Ahead of the main spar, the centre wing's skin needs ribs to hold its curve. One design must serve every station, as this part of the wing does not taper.

- Section: four-digit type, chord 1,060 mm, 15.5% thick, with 2.5% camber at mid-chord. These lines are the skin's inner face.
- Datum: the spar's mid-plane, at 33% of the chord. The spar's front face is 23.5 mm ahead of it.
- A strap lines the leading edge back to 2% of the chord and must stay clear.
- Ribs stand 425 mm apart. Skins are 1 mm aluminium, bonded on above and below.

Each rib carries up to 1 kN of air load at ultimate. We need 96 a year.

What the skin needs is a broad, smooth edge to bond to. A 1 mm sheet with a flange all round gives that at little weight, so the rib is pressed from 6061-T4, which is soft enough to form. One die makes all 96.

The flange is 16 mm wide, of which the bend takes 4 mm. On the flat 12 mm, over the 260 mm or so between the corners, 1 kN puts about 0.3 MPa on one bonded edge. The rear flange bonds to the spar's front face.

The outline follows the skin with a 0.1 mm bond gap. It starts at 3.5% of the chord, which leaves about 16 mm behind the leading-edge strap. The corners are rounded to 14 mm, so that the flange can turn them.

Two round holes, 80 mm in front and 100 mm behind, lighten the web. Each is about 60% of the rib's height at that place, so a continuous band remains above and below.

The part in FreeCAD (millimetres):

```python
"""Centre nose rib."""

import math
import FreeCAD as App
import Part
from FreeCAD import Vector

BOND = 0.1
ROOT_CHORD = 1060
DATUM, THICK, CAMBER = 0.33, 0.155, 0.025
RIB_T, RIB_FLANGE, RIB_BEND, RIB_CORNER = 1, 16, 3, 14  # the ribs between the ends are pressed, with a flange all round
RIB_NOSE = 0.035
CAP_W = 41
WEB = 3
SPAR_FACE = CAP_W / 2 + WEB
X = Vector(1, 0, 0)


def foil_z(u, side):
    """Height of a four-digit NACA section at the share u of its chord, in chords. side: 1 above, -1 below."""
    half = 5 * THICK * (0.2969 * math.sqrt(u) - 0.126 * u - 0.3516 * u ** 2 + 0.2843 * u ** 3 - 0.1036 * u ** 4)
    return side * half + 4 * CAMBER * u * (1 - u)


def foil_point(x, u, side, out=0):
    """A point of the section at x, lying out beyond the inner face of the skin."""
    if u:
        normal = Vector(0, -side * (foil_z(u + 1e-6, side) - foil_z(u, side)) * 1e6, side).normalize()
    else:
        normal = Vector(0, -1, 0)
    return Vector(x, share_y(u), foil_z(u, side) * ROOT_CHORD) + normal * out


def skin_z(y, side):
    """Height of the skin's inner face."""
    return foil_z(max(y / ROOT_CHORD + DATUM, 0), side) * ROOT_CHORD


def foil_curve(x, out, last=0.95):
    """The section from its upper tail round the nose, at parameter 20, to its lower tail, at 40."""
    shares = [last * (k / 20) ** 2 for k in range(21)]
    points = [foil_point(x, u, 1, out) for u in shares[:0:-1]] + [foil_point(x, u, -1, out) for u in shares]
    curve = Part.BSplineCurve()
    curve.interpolate(Points=points, Parameters=[float(k) for k in range(41)])
    return curve


def share_y(u):
    return (u - DATUM) * ROOT_CHORD


front = share_y(RIB_NOSE)
back = -SPAR_FACE - BOND / 2


def rib_corner(curve, tail, y, inward, radius):
    """Rounds the curve into the upright line at y: parameter on the curve, arc, and its end on the line.

    tail: the curve's parameter at the tail, 0 above, 40 below. inward: 1 at the front, -1 at the back.
    """
    edge = curve.toShape()

    def centre_at(t):
        return edge.valueAt(t) + X.cross(edge.tangentAt(t)) * radius

    low, high = 20.0, float(tail)
    for _ in range(60):
        t = (low + high) / 2
        if centre_at(t).y < y + inward * radius:
            low = t
        else:
            high = t
    t = (low + high) / 2
    centre = centre_at(t)
    start = edge.valueAt(t)
    end = Vector(centre.x, y, centre.z)
    middle = centre + ((start - centre) + (end - centre)).normalize() * radius
    return t, Part.Arc(start, middle, end).toShape(), end


def rib_section(x, inset):
    curve = foil_curve(x, -BOND - inset)
    radius = RIB_CORNER - inset
    t1, arc1, end1 = rib_corner(curve, 0, back - inset, -1, radius)
    t2, arc2, end2 = rib_corner(curve, 0, front + inset, 1, radius)
    t3, arc3, end3 = rib_corner(curve, 40, front + inset, 1, radius)
    t4, arc4, end4 = rib_corner(curve, 40, back - inset, -1, radius)
    return Part.Face(Part.Wire([arc1, curve.toShape(t1, t2), arc2, Part.makeLine(end2, end3),
                                arc3, curve.toShape(t3, t4), arc4, Part.makeLine(end4, end1)]))


def rib_pan(inset=0, past=0):
    """The solid form of a pressed rib, inset under its outside."""
    half = RIB_FLANGE / 2
    x = inset - half
    form = rib_section(x, inset).extrude(X * (2 * half - inset + past))
    edges = [e for e in form.Edges if abs(e.CenterOfMass.x - x) < 0.01]
    return form.makeFillet(RIB_BEND + RIB_T - inset, edges)


def rib_holes():
    """A row of round holes along a rib's middle line: y, z and diameter of each."""
    def depth(y):
        return skin_z(y, 1) - skin_z(y, -1)
    count = math.ceil((back - front) / depth((front + back) / 2))
    pitch = (back - front - 16) / count
    return [(y, skin_z(y, 0), 5 * math.floor(min(0.62 * depth(y), pitch - 14) / 5))
            for y in (front + 8 + (k + 0.5) * pitch for k in range(count))]


pressing = rib_pan().cut(rib_pan(RIB_T, 1))
for y, z, d in rib_holes():
    pressing = pressing.cut(Part.makeCylinder(d / 2, 2 * RIB_FLANGE, Vector(-RIB_FLANGE, y, z), X))

result = pressing
Part.show(result)
```
